In a transplanter, a planting beak rides on a swinging arm. This lever, pivoted on the arm, passes a cam's push on to the beak's jaws.

Datum: the lever's pivot, x along the arm toward the beak, y upward.
- The pivot bush is 18 mm outside, pressed into the lever.
- The cam's roller is at (−135, −36) and the jaws' roller at (100, −43). Each turns on a shoulder screw with an M10 thread, locked by a thin nut.
- A return spring hooks on a 4 mm pin in the lever at (0, −34). Its other pin, also 4 mm, stands on the arm at (−72, 0) and crosses the lever's plane.
- The lever swings up to 7 degrees, its cam end moving down.
- The jaws push back with 300 N, 106 mm from the pivot.
- About 50 strokes a minute, in dust. 60 a year.

All the pivots lie in one plane, so a flat plate does the work. It is laser-cut from 8 mm S235, thick enough for the M10 threads with a thin nut behind each, and for the pressed bush.

The arm's spring pin crosses that plane between pivot and cam roller. The upper edge therefore dips in a 40 mm radius and passes 13 mm below the pin. The lever's cam end only moves down from there, so the gap grows.

That dip is the most stressed place, and the plate is about 35 mm deep there. The cam's push is 300 × 106 / 135 = 236 N, and 62 mm from the roller it bends the plate with 14.6 N m: 14,600 / (8 × 35² / 6) = 9 MPa. Fatigue is no concern at that level.

Bosses of 13 mm radius surround the rollers' threads, and one of 17 mm the bush. The lower edge is a straight line, which leaves room for the lever's own spring pin.

The part in CadQuery (millimetres):

```python
"""Cam lever, drawn in the frame of the lower arm, which carries it: the origin is that arm's pivot at the end away from the beak, and the lever's own pivot is at (355, 0)."""

import math
import cadquery as cq


def sin(angle):
    return math.sin(math.radians(angle))


def cos(angle):
    return math.cos(math.radians(angle))


def polar(start, length, angle):
    return start[0] + length * cos(angle), start[1] + length * sin(angle)


def bearing_of(start, end):
    return math.degrees(math.atan2(end[1] - start[1], end[0] - start[0]))


BUSH = {12: (18, 24), 16: (22, 28), 20: (25, 30)}  # sintered, by bore: outside, flange
ARM = 485
ARM_TO_PIN = 220
LINK_T = 8
CAM_BASE = 24
CAM_ROLLER_R = 12
FOLLOWER_PIVOT = 355  # along the lower arm
HORN_R = 40
FOLLOWER_SPRING, FOLLOWER_TAIL = (FOLLOWER_PIVOT, -34), polar((ARM, 0), HORN_R + CAM_ROLLER_R, 235)
JAW_SPRING = (40, -56)


def wraps(wheels):
    """Where a band meets each wheel (x, y, r) and how far it wraps it, anticlockwise; it passes a negative r on the other side."""
    leave = [bearing_of(a, b) - math.degrees(math.acos((a[2] - b[2]) / math.dist(a[:2], b[:2]))) for a, b in zip(wheels, wheels[1:] + wheels[:1])]
    return [(a, (b - a) % 360 - 360 * (w[2] < 0)) for w, a, b in zip(wheels, leave[-1:] + leave[:-1], leave)]


def band(*wheels):
    """The closed outline of a band that is laid round the wheels."""
    arcs = [[polar(w, w[2], start + wrap * k / 2) for k in range(3)] for w, (start, wrap) in zip(wheels, wraps(wheels))]
    first, *others = arcs
    outline = cq.Workplane("XY").moveTo(*first[0]).threePointArc(first[1], first[2])
    for start, middle, end in others:
        outline = outline.lineTo(*start).threePointArc(middle, end)
    return outline.close()


CAM_ROLLER = (ARM_TO_PIN, -CAM_BASE - CAM_ROLLER_R)  # in the lower arm's frame
FOLLOWER_ANCHOR = polar(FOLLOWER_SPRING, 2 * JAW_SPRING[0], 155)

pivot = (FOLLOWER_PIVOT, 0)
shape = band((*CAM_ROLLER, 13), (*FOLLOWER_TAIL, 13), (*pivot, 17), (FOLLOWER_ANCHOR[0], 25, -40))

result = (
    shape.extrude(LINK_T)
    .faces(">Z").workplane(origin=(0, 0, 0))
    .pushPoints([pivot]).hole(BUSH[12][0])
    .pushPoints([CAM_ROLLER, FOLLOWER_TAIL]).hole(10)
    .pushPoints([FOLLOWER_SPRING]).hole(4)
)
```
